- Parks the free end of a robot's drain hose on its tail, with the mouth above the tank's full level, so that it can't run out.
- The hose is soft EPDM rubber, 38 mm outside, with a wall of about 4 mm. Its axis passes about 31 mm off the tail's skin, 42 mm below the mouth, and leans 17 degrees from upright toward the machine.
- The skin is white ASA plastic, curved, and leans about 22 degrees from upright there. It must not be drilled.
- Staff take the hose out and put it back by hand every day, pulling straight away from the tail.
- Hose and the water in it weigh about 0.7 kg, shared with a second support.
- Outdoors, wet. 200 a year.

The awkward side is the skin: it is curved, and leans differently from the hose. A foot that copies it exactly needs no tool when it is laser sintered, and 200 a year don't repay a mould. PA12 is tough enough for daily use.

A ring, 38 mm inside and 50 outside, holds the hose. Its mouth faces away from the tail and is 34 mm wide, so the hose squeezes past 2 mm on each side and then stays put. It is the rubber hose that gives, not the clip: each arm is about 29 mm long, 14 wide and 6 thick, and would take about 100 N to open by 2 mm, while the hose flattens under a small part of that.

A block 30 mm wide runs from the ring to the skin and is cut off along the skin's own surface, less a thin glue line. That gives at least 30 × 14 = 420 mm² to bond, with no hole in the shell. The ring stands square to the hose, so the leaning hose isn't kinked.

CAD program (CadQuery, mm):

```python
"""Hose clip. Bonded to the tail; parks the drain hose's mouth above the full level of the tank.
It is drawn in its place on the robot: x runs to the tail, y to the robot's right and z up; the origin is on the floor under the drive axle."""

import math
from itertools import accumulate
import cadquery as cq

BOND = 0.2
NOSE, TAIL, HALF, SEAM, ROOF = -930, 280, 350, 600, 1078
NOSE_R, CORNER_R, TAIL_R = 1100, 230, 120
DOME = [(560, -933, 284, 352, 232, 120), (SEAM, NOSE, TAIL, HALF, CORNER_R, TAIL_R), (700, -915, 268, 344, 214, 122),
        (800, -886, 252, 333, 194, 126), (880, -845, 232, 316, 180, 130), (945, -795, 204, 291, 170, 130),
        (995, -735, 165, 258, 160, 122), (1035, -652, 110, 212, 140, 106), (1061, -530, 40, 158, 110, 84), (ROOF, -330, -55, 96, 68, 54)]
HOSE_D = 38
DRAIN_WAY = [(288, 130, 800), (242, 135, 950)]  # the last straight of the parked hose, up to its mouth


def facing(point, way, across):
    """A plane at point whose z looks along way."""
    way, across = way.normalized(), cq.Vector(*across)
    return cq.Plane(point, across - way * across.dot(way), way)


def ring(z, nose, tail, half, front, rear):
    """Points round the right half of a row, from nose to tail: x, y and the angle of the outward normal."""
    bow = NOSE_R * half / HALF
    a = math.asin((half - front) / (bow - front))
    x, q = nose + bow - (bow - front) * math.cos(a), math.pi / 2
    on = lambda cx, cy, r, t: (cx - r * math.cos(t), cy + r * math.sin(t), t)
    return [*(on(nose + bow, 0, bow, a * k / 3) for k in range(3)),
            *(on(x, half - front, front, a + (q - a) * k / 6) for k in range(6)),
            *((x + (tail - rear - x) * k, half, q) for k in (0, 0.06, 0.2, 0.5, 0.8, 0.95)),
            *(on(tail - rear, half - rear, rear, q + q * k / 5) for k in range(5)),
            *((tail, (half - rear) * k, 2 * q) for k in (1, 0.8, 0.45, 0))]


def even(rows, count=32):
    """Rows at even steps on smooth curves through the given ones."""
    steps = [math.hypot(b[0] - a[0], b[3] - a[3]) for a, b in zip(rows, rows[1:])]
    rates = [[(v - u) / h for u, v in zip(a, b)] for a, b, h in zip(rows, rows[1:], steps)]
    slopes = [rates[0], *([(p * g + q * h) / (g + h) for p, q in zip(a, b)] for a, b, h, g in zip(rates, rates[1:], steps, steps[1:])), rates[-1]]
    out = []
    for i in range(count):
        s, k = i * sum(steps) / (count - 1), 0
        while k < len(steps) - 1 and s > steps[k]:
            s, k = s - steps[k], k + 1
        t, h = s / steps[k], steps[k]
        out.append([(1 + 2 * t) * (1 - t) ** 2 * a + t * (1 - t) ** 2 * h * p + t * t * (3 - 2 * t) * b + t * t * (t - 1) * h * q
                    for a, b, p, q in zip(rows[k], rows[k + 1], slopes[k], slopes[k + 1])])
    return out


def dome(inset=0):
    """The white dome as one solid, or what lies inset within its skin."""
    rows, wires = even(DOME), []
    closed = lambda half: [(x, -y, z) for x, y, z in half[::-1]] + half[1:-1]
    middle = closed([(x, y, 0) for x, y, _ in ring(*DOME[4])])
    run = [0, *accumulate(math.dist(p, q) for p, q in zip(middle, middle[1:] + middle[:1]))]
    for k, row in enumerate(rows):
        a, b = rows[max(k - 1, 0)], rows[min(k + 1, len(rows) - 1)]
        rise = -inset * (math.sin(math.atan2(a[3] - b[3], b[0] - a[0])) if b is not row else 1)
        points = []
        for (x, y, t), p, q in zip(ring(*row), ring(*a), ring(*b)):
            lean = ((p[0] - q[0]) * math.cos(t) + (q[1] - p[1]) * math.sin(t)) / (b[0] - a[0])
            out = lean * rise - inset * math.hypot(1, lean)
            points.append((x - out * math.cos(t), y + out * math.sin(t), row[0] + rise))
        edge = cq.Edge.makeSpline([cq.Vector(*p) for p in closed(points)], periodic=True, parameters=run)
        wires.append(cq.Wire.assembleEdges([edge]))
    return cq.Solid.makeLoft(wires)


CLIP_AT = -42

start, mouth = (cq.Vector(*p) for p in DRAIN_WAY)
way = (mouth - start).normalized()
seat = facing(mouth + way * CLIP_AT, way, (1, 0, 0.2))

clip = (
    cq.Workplane(seat).circle(HOSE_D / 2 + 6).extrude(7, both=True)
    .union(cq.Workplane(seat).center(-48, 0).box(96, 30, 14))
    .cut(cq.Workplane(seat).circle(HOSE_D / 2).extrude(8, both=True))
    .cut(cq.Workplane(seat).center(15, 0).box(30, HOSE_D - 4, 16))
    .cut(cq.Workplane(obj=dome(-BOND / 2)))
)

result = clip
```
